A camera head rises and falls on a robot's mast, pushed by an actuator beside this part. The part keeps the head upright and leads its cables down.

- Datum: the mast's top face, heights upwards.
- It slides in a plastic bush of 38.3 bore that reaches from +5 to −90.
- Its upper end is held by set screws in a platform 32 thick, of 38.3 bore. The platform's top moves between 78 and 378.
- A plug of 33.8 diameter is bonded into its upper end. Three leads of 4 and 5 mm hang out of its lower end and flex as the head moves.
- The actuator's motor lies below, with its top at −429.
- Load: a 100 N knock on the head, 450 up.
- Outdoors and wet; 200 a year.

Drawn 6061 tube of 38 × 2 fits the bush and the plug as it comes, so the part is sawn to length, with one end finished on the lathe. Hard anodising gives it a wearing surface for the plastic bush.

The length follows from the stroke. With the head up, the tube must reach from the platform's top at 378 down through the bush to −90, which is 468. At 480 it still stands 12 out of the bush. With the head down it ends at −402, 27 above the actuator's motor.

The knock bends it with 100 N × 445 mm = 45 N m at the bush's top. That is 23 MPa in this section.

The leads flex over the lower rim at every lift. The bore is therefore belled there from 34 to 36.4 over the last 4 mm. A plain cone isn't enough: it would meet the end face in a sharp edge of 107°, which would chafe the leads. This edge therefore has a radius of 0.5, turned before anodising. It takes 0.4 of the 0.8 wall that the cone leaves at the rim.

The model, in build123d:

```python
"""Guide tube. z = 0 is its lower end, which moves between 402 and 102 below the mast's top face."""

import math
from build123d import *

EDGE = 0.5  # half_section's usual lead-in on square edges; this part is drawn without it
TUBE_MOUTH = (2.4, 4)
MOUTH_R = 0.5  # rounds the bell's rim, over which the leads flex
TUBE_D = 38
TUBE_WALL = 2
TUBE_L = 480


def outline(points, radius=0, plane=Plane.XY):
    """A closed outline. A point's third figure is its own corner radius."""
    area = sum(a[0] * b[1] - b[0] * a[1] for a, b in zip(points, points[1:] + points[:1]))
    points = points if area > 0 else points[::-1]
    with BuildSketch(plane) as sketch:
        Polygon(*[p[:2] for p in points], align=None)
        for p in points:
            if r := p[2] if len(p) > 2 else radius:
                fillet(sketch.vertices().sort_by_distance((*p[:2], 0))[0], r)
    return sketch.sketch


def half_section(points, plane=Plane.XZ, edge=EDGE):
    """Half section of a turned piece from (diameter, z), anticlockwise. Square edges that face an open end get a lead-in; a third figure rounds the corner."""
    ring, out = [Vector(p[0] / 2, p[1]) for p in points], []
    sides = list(zip(ring, ring[1:] + ring[:1]))
    for point, before, (here, after) in zip(points, ring[-1:] + ring[:-1], sides):
        a, b = here - before, after - here
        square = edge and here.X > 0 and abs(a.dot(b)) < 1e-9 and a.cross(b).Z > 0 and min(a.length, b.length) > 2.5 * edge
        face = a if abs(a.Y) < 1e-9 else b
        r, way = here.X + (-0.1 if face is a else 0.1) * math.copysign(1, face.X), -math.copysign(1, face.X)
        shut = any((p.X - r) * (q.X - r) < 0 and (p.Y + q.Y - 2 * here.Y) * way > 1e-6 for p, q in sides)
        ends = [here - a.normalized() * edge, here + b.normalized() * edge] if square and not shut else [here]
        out += [(p.X, p.Y, *point[2:]) for p in ends]
    return outline(out, plane=plane)


with BuildPart() as part:
    bore = TUBE_D - 2 * TUBE_WALL
    revolve(half_section([(bore + TUBE_MOUTH[0], 0, MOUTH_R), (TUBE_D, 0), (TUBE_D, TUBE_L), (bore, TUBE_L), (bore, TUBE_MOUTH[1])], edge=0), Axis.Z)

result = part.part
```
